Two swivel casters at the rear of a 45 kg indoor robot must share the load on uneven floors, so this beam carries them and rocks on a fore-and-aft pivot. From the pivot's axis, the casters' mounting faces lie 102 mm to each side and 5 mm up; each has an M10 stem 10 mm long. Their 75 mm wheels trail by 22 mm and swing all round below. The pivot is a 10 mm shoulder screw across a slot 23.5 mm wide, in flanged plastic bushes of 14 mm outside diameter, 9 mm long, with 1.4 mm flanges. Rubber stops 24 mm to each side, with their tops 8.4 mm across and 15 mm below the axis, must end the swing at 4 degrees. A caster may take a shock of 500 N. Yearly need: 500.

The shape is one flat outline, so I laser-cut the beam from 20 mm S235 plate, then ream and spot-face the pivot and tap the caster holes in a jig. Steel holds an M10 thread in the 10 mm that the stems offer; zinc plating is enough indoors.

Hot-rolled 20 mm plate may be 1 mm thicker; with both bush flanges the beam would then measure 23.8 mm and jam in the slot. So before the bushes go in, both sides are spot-faced round the bore, 22 mm across and equally deep, to leave 19.8 mm at most between them. With the flanges that makes 22.6 mm, which leaves 0.9 mm of play in the slot, and even on the thickest plate the flanges stand 0.8 mm proud of the steel around them. Plate that runs thinner than 19.8 mm needs no spot faces and only adds to the play: at 19.4 mm it is 1.3 mm. The bore has a 0.5 mm chamfer at both ends, as a bush is pressed in from each side. The middle is 28 mm high round the 14 mm bore. Its flat underside lies 13 mm below the axis, 2 mm above the stops; it meets their outer edges, 28.2 mm out, at about 4 degrees. From 30 mm out the lower edge rises at 45 degrees to the arms, so the casters swing clear.

The arms are 10 mm high. With the caster swung outward, a shock of 500 N acts 76 mm from their root: 38 N·m on a modulus of 333 mm³, or 114 MPa against a yield of 225 MPa at this thickness. The outline's corners are rounded by 3 mm.

The model, in build123d:

```python
"""Rocker beam: origin on the pivot's axis, at the beam's rear face; y up, z along the pivot toward the front."""

from build123d import *

SUB = Mode.SUBTRACT
DOWN = (Align.CENTER, Align.CENTER, Align.MAX)
SIDES = (-1, 1)


def pairs(*spots):
    """Each spot on both sides of the centre line."""
    return [(s * x, *rest) for s in SIDES for x, *rest in spots]


def symmetric(half):
    return [*half, *((-x, y) for x, y in reversed(half))]


ROCKER_Z = 83
CASTER_X = 102
CASTER_Z = 88
BEAM_T = 20
BEAM_BORE = 14
BEAM_SEAT = (22, 19.8)  # spot faces under the bushes' flanges: their width, and the most steel left between them, however thick the plate
BEAM_OUTLINE = [(30, -13), (48, CASTER_Z - ROCKER_Z), (115, CASTER_Z - ROCKER_Z), (115, 15)]


def at(spots, z=0, plane=Plane.XY, flip=False):
    """Places on a plane, z along its normal; flip turns them over."""
    return [plane.location * Location((x, y, z), (180 * flip, 0, 0)) for x, y in spots]


def bore(d, depth):
    Cylinder(d / 2, depth, align=DOWN, mode=SUB)


def countersink(across, d):
    Cone(d / 2, across / 2, (across - d) / 2, align=DOWN, mode=SUB)


def outline(points, plane=Plane.XY):
    with BuildSketch(plane) as sketch:
        with BuildLine():
            Polyline(*points, close=True)
        make_face()
    return sketch.sketch


def beam_flat():
    with BuildSketch() as flat:
        add(outline(symmetric(BEAM_OUTLINE)))
        fillet(flat.vertices(), 3)
    return flat.sketch


with BuildPart() as beam:
    extrude(beam_flat(), BEAM_T, dir=(0, 0, 1))
    with Locations((0, 0, BEAM_T)):
        bore(BEAM_BORE, BEAM_T)
    across, between = BEAM_SEAT
    deep = (BEAM_T - between) / 2
    with Locations(at([(0, 0)], BEAM_T) + at([(0, 0)], flip=True)):
        bore(across, deep)
    with Locations(at([(0, 0)], BEAM_T - deep) + at([(0, 0)], deep, flip=True)):  # a bush is pressed in from each side
        countersink(BEAM_BORE + 1, BEAM_BORE)
    with Locations(at(pairs((CASTER_X, BEAM_T / 2)), -BEAM_OUTLINE[1][1], Plane.XZ)):
        bore(10, 10)  # M10 caster stems

result = beam.part
```
